This part closes the front end of the arm's spine and carries the covers there. x is measured from the pipetting rod, z from the covers' mid-height.

The spine is a channel with 5 mm walls, x -69 to -19 and z -45 to 35. Its end has M3 threads at (-66.5, -33), (-66.5, 25), (-30, -42.5) and (-30, 32.5).

The main cover's left wall has its inside at x -84.5, with M3 screws at z ±20, 4 mm in front of the spine's end. Its roof and belly are at least 56 from mid-height as far left as x -55, and close in to 37 at that wall. The side cover's flange lies 8 mm in front of the spine's end, with M3 screws at (-18, ±20). That cover's right wall has its inside at x 8.5.

A light barrier goes on the inner side, with M3 screws at (-29.5, -32.5) and (-3.5, -32.5). The covers weigh about 1 kg, and we build thirty arms a year. Every gram here hangs at the far end of the arm.

Cover flange and spine end are 8 mm apart, so an 8 mm plate bridges them directly. That thickness also takes M3 threads in its edge. I mill it from 6061.

The outline touches the main cover only at its left wall, where two threads 6 deep take the side screws. From there it slopes up to z 50 and down to z -55, inside the arched roof and belly, and ends at x 6 on the right.

Four counterbored holes hold it to the spine: two in the web and one in each flange. Their heads sink 3 mm, so the side cover's flange lies flat over the front. The threads for that flange and for the barrier go right through.

A window of 32 x 44 in the middle takes out about 30 g at the end of the arm, where mass costs most. The rim that is left is ample for 1 kg of covers.

CAD program (FreeCAD, mm):

```python
"""Front bulkhead."""

import FreeCAD as App
import Part
from FreeCAD import Vector

LEFT, FRONT = Vector(-1, 0, 0), Vector(0, -1, 0)


def pair(half):
    return (-half, half)


PITCH = {2: 0.4, 3: 0.5, 4: 0.7, 5: 0.8, 6: 1}
CLEAR = {2: 2.4, 3: 3.4, 4: 4.5, 5: 5.5, 6: 6.6}
CBORE_D, CBORE_DEPTH = 6, 3  # for M3
BARRIER_HOLES = pair(13)
BULKHEAD_T, BULKHEAD_WINDOW = 8, ((-42, 2), (32, 44))
BULKHEAD = [(-84.5, -33), (-45, -55), (6, -55), (6, 50), (-55, 50), (-84.5, 33)]
BULKHEAD_SCREWS = [(-66.5, -33), (-66.5, 25), (-30, -42.5), (-30, 32.5)]
SHELL_SCREW_Z, SIDE_COVER_SCREWS = pair(20), [(-18, z) for z in pair(20)]
Y_HOME_Z = -32.5
FIN_X = (-20, -13)


def hole(mouths, way, d, depth):
    """Holes in a face that looks toward way."""
    return [Part.makeCylinder(d / 2, depth, Vector(*mouth), way * -1) for mouth in mouths]


def tapped(mouths, way, size, depth):
    """Blind threads, drilled three pitches deeper."""
    return (hole(mouths, way, size, depth)
            + hole(mouths, way, size - PITCH[size], depth + 3 * PITCH[size]))


def counterbored(mouths, way, depth, head=CBORE_DEPTH):
    return hole(mouths, way, CLEAR[3], depth) + hole(mouths, way, CBORE_D, head)


def round_along_y(solid, radius):
    """Rounds the edges that run along y."""
    edges = [e for e in solid.Edges if e.BoundBox.YLength > BULKHEAD_T / 2]
    return solid.makeFillet(radius, edges)


def outline(corners, radius):
    """A polygon with one corner radius, extruded through the plate."""
    points = [Vector(x, 0, z) for x, z in corners]
    section = Part.Face(Part.makePolygon(points + points[:1]))
    return round_along_y(section.extrude(Vector(0, BULKHEAD_T, 0)), radius)


def rounded(middle, size, radius):
    corner = Vector(middle[0] - size[0] / 2, 0, middle[1] - size[1] / 2)
    return round_along_y(Part.makeBox(size[0], BULKHEAD_T, size[1], corner), radius)


Y_HOME_X = sum(FIN_X) / 2

plate = outline(BULKHEAD, 3)
cuts = [rounded(*BULKHEAD_WINDOW, 6)]
cuts += counterbored([(x, 0, z) for x, z in BULKHEAD_SCREWS], FRONT, BULKHEAD_T)
cuts += hole([(x, 0, z) for x, z in SIDE_COVER_SCREWS], FRONT, 3, BULKHEAD_T)
cuts += tapped([(BULKHEAD[0][0], BULKHEAD_T / 2, z) for z in SHELL_SCREW_Z], LEFT, 3, 6)
cuts += hole([(Y_HOME_X + x, 0, Y_HOME_Z) for x in BARRIER_HOLES], FRONT, 3, BULKHEAD_T)

result = plate.cut(cuts)
Part.show(result)
```
